The fixed post of a motorized camera head stands on a tripod and carries everything that pans. Heights run from the tripod's face: a 1/4-20 UNC screw enters up to 8 mm; the plastic foot, with a 9.3 mm hole, fills 0 to 2.5 mm; a 2 mm foot disc with a 9.2 mm hole lies at 2.5 to 4.5 mm, held from below by three M2 screws on a 7.6 mm radius; a clutch stack fills 17 to 26 mm, with a free wheel of 12.05 mm bore and two keyed discs (12.1 mm holes with flats 9.05 mm apart), then a 0.8 mm spring and a 2.5 mm nut, M12 × 1; and a bush of 8 mm bore turns between 30.5 and 46 mm, with a 0.5 mm shim at each end. It must hold 0.6 N m at the clutch, a 50 N side push 115 mm up, and the head when hung upside down; 3,000 are needed a year, for indoor use.

Everything but the keys and the screw holes is round about one axis, so I turn it from free-cutting steel and nickel-plate it.

The side push sets the journal. At its foot the moment is 50 × (115 − 30) = 4,250 N mm, which puts 86 MPa in a 7.96 mm shaft. That diameter also leaves 0.04 mm of running play in the bush.

Below the clutch a 21 mm hub rests on the foot disc and gives the three M2 holes 6 mm of thread. The tripod socket is in the same piece; it starts in a 9 mm boss that stops 0.3 mm short of the tripod, so that the foot seats first.

The clutch seat is 12 mm across, threaded for the nut, with two flats milled 9 mm apart. They key the discs, while the wheel turns on the round that remains. Above the bush, at 46.6 mm, a groove 6 mm in diameter takes an E-clip, which holds the head when it hangs.

The model, in build123d:

```python
"""Spindle. Tripod socket 1/4-20 UNC, hub, clutch seat with M12 x 1 and two flats, and the pan journal."""

from math import cos, radians, sin, tan
from build123d import *

DRAFT = 0.6  # degrees, the default in post(); nothing on this turned part is drafted
RUN = 0.04
LEAD_IN, THREAD_LEAD = 0.3, 0.6  # chamfers
CLIP_GROOVE_W = 0.75
FOOT_T = 2.5
FOOT_DISC_T = 2
DISC_TOP = FOOT_T + FOOT_DISC_T
HUB_SCREW_R = 7.6
TRIPOD_D = 6.35
TRIPOD_DRILL = 5.1
TRIPOD_DEPTH = 8
SOCKET_BOSS_D, SOCKET_Z, HUB_D, HUB_TOP = 9, 0.3, 21, 17  # the boss ends short of the tripod's plate
SEAT_D, SEAT_FLAT, SEAT_TOP, JOURNAL_D, SPINDLE_TOP = 12, 4.5, 30, 8, 48.5
PAN_BUSH_TOP = 46
SHIM_T = 0.5
CUT = Mode.SUBTRACT


def polar(r, angle):
    return r * cos(radians(angle)), r * sin(radians(angle))


def outline(points, plane=Plane.XY):
    return Face(Wire.make_polygon([plane.from_local_coords(p) for p in points]))


def spin(points, mode=Mode.ADD):
    """Revolves (radius, z) points about Z."""
    revolve(outline(points, Plane.XZ), Axis.Z, mode=mode)


def block(x0, x1, y0, y1, z0, z1, mode=Mode.ADD):
    add(Solid.make_box(x1 - x0, y1 - y0, z1 - z0, Plane((x0, y0, z0))), mode=mode)


def post(at, way, d, length, mode=Mode.ADD, draft=DRAFT):
    """A round boss or hole that starts at a point with diameter d and narrows along its way."""
    plane, tip = Plane(at, z_dir=way), d / 2 - length * tan(radians(draft))
    add(Solid.make_cone(d / 2, tip, length, plane) if draft else Solid.make_cylinder(d / 2, length, plane), mode=mode)


def bore(at, way, d, length):
    post(at, way, d, length, CUT, 0)


HUB_SPOTS = [polar(HUB_SCREW_R, a) for a in (60, 180, 300)]
PAN_CLIP_Z = PAN_BUSH_TOP + 0.1 + SHIM_T
TRIPOD_HOLE, HUB_SCREW_DEPTH, HUB_SCREW_HOLE, SPINDLE_GROOVE_D = 11.5, 6, 7.5, 6

r, groove = (JOURNAL_D - RUN) / 2, SPINDLE_GROOVE_D / 2
with BuildPart() as part:
    spin([(TRIPOD_D / 2, SOCKET_Z), (SOCKET_BOSS_D / 2 - LEAD_IN, SOCKET_Z), (SOCKET_BOSS_D / 2, SOCKET_Z + LEAD_IN), (SOCKET_BOSS_D / 2, DISC_TOP), (HUB_D / 2, DISC_TOP), (HUB_D / 2, HUB_TOP), (SEAT_D / 2, HUB_TOP),
          (SEAT_D / 2, SEAT_TOP - THREAD_LEAD), (SEAT_D / 2 - THREAD_LEAD, SEAT_TOP), (r, SEAT_TOP), (r, PAN_CLIP_Z), (groove, PAN_CLIP_Z), (groove, PAN_CLIP_Z + CLIP_GROOVE_W), (r, PAN_CLIP_Z + CLIP_GROOVE_W),
          (r, SPINDLE_TOP - LEAD_IN), (r - LEAD_IN, SPINDLE_TOP), (0, SPINDLE_TOP), (0, TRIPOD_HOLE + 0.3 * TRIPOD_DRILL), (TRIPOD_DRILL / 2, TRIPOD_HOLE), (TRIPOD_DRILL / 2, TRIPOD_DEPTH), (TRIPOD_D / 2, TRIPOD_DEPTH)])
    for s in (-1, 1):
        block(*sorted((s * SEAT_FLAT, s * SEAT_D)), -SEAT_D, SEAT_D, HUB_TOP, SEAT_TOP, CUT)
    for x, y in HUB_SPOTS:
        bore((x, y, DISC_TOP), (0, 0, 1), 2, HUB_SCREW_DEPTH)
        bore((x, y, DISC_TOP), (0, 0, 1), 1.6, HUB_SCREW_HOLE)

result = part.part
```
